Over a small crawler's pair of greased mitre gears run ten loose wires, and something has to keep grease in and wires out. The gear room has a ledge 4.15 mm above the axle's axis; the recess over it runs from 5.8 mm ahead of the axis to 6.2 mm astern and is 13.4 mm wide, then narrows to a throat 7.2 mm wide that ends at the motor's bracket, 10.2 mm astern. The gear teeth reach 3.5 mm above the axis, two legs of the lid above come down to 5.1 mm, and a squeezed foam pad of 5 x 5.4 mm under the wires presses on the part from above. Ten are needed each year.

Ledge, lid and foam already hold this part from both sides, so it needs no screws: a flat plate that follows the recess is enough. At 0.8 mm thick it leaves 0.15 mm under the lid's legs, which keep it from lifting, while the foam holds it down on the ledge.

The outline is 13.1 mm wide with a 6.9 mm tail over the throat, which leaves 0.15 mm a side across. Lengthwise the wide part has only 0.2 mm of play in all, so a rough print may need a touch of the file. The tail stops 0.3 mm short of the motor's bracket. The underside clears the gear teeth by more than 0.6 mm.

I print it in PA12 powder. At ten a year it can share a build with other small nylon pieces, and no face is machined. Lifting it out gives access to the gears and their set screws.

The model, in CadQuery:

```python
"""Gear cover. Keeps grease in the gear room and the wires off the teeth

x = 0 is at the axle's axis and +x points astern; z = 0 is the underside, which lies on the ledge 4.15 mm above that axis.
"""

import cadquery as cq

BOX_W = 16
FIT = 0.15
AXLE_D = 3
AXLE_BEARING = dict(bore=AXLE_D, inner_d=4.1, race_d=5.1, outer_d=6, width=2.5)  # MF63ZZ
FLANGE_T = 0.6
BEARING_Y = BOX_W / 2 + FLANGE_T - AXLE_BEARING["width"]  # the bearings' inner faces, and the room between the box walls
ROOM_X, THROAT_W = (-5.2, 6), 6  # gear room and the shaft's way into it
COVER_T = 0.8
COVER_LEDGE = 0.6
MOTOR_X = 12
BRACKET_T = 1.8


def mirrored(points):
    """A whole outline from its half on the +y side."""
    return points + [(x, -y) for x, y in reversed(points)]


def room_outline(z, margin):
    """The gear room with the throat for the motor's shaft, seen from above."""
    end = MOTOR_X - BRACKET_T - (2 * FIT if margin and margin < COVER_LEDGE else 0)
    half = [
        (ROOM_X[0] - margin, BEARING_Y + margin),
        (ROOM_X[1] + margin / 3, BEARING_Y + margin),
        (ROOM_X[1] + margin / 3, THROAT_W / 2 + margin),
        (end, THROAT_W / 2 + margin),
    ]
    return cq.Workplane("XY").workplane(offset=z).polyline(mirrored(half)).close()


cover = room_outline(0, COVER_LEDGE - FIT).extrude(COVER_T)

result = cover
```
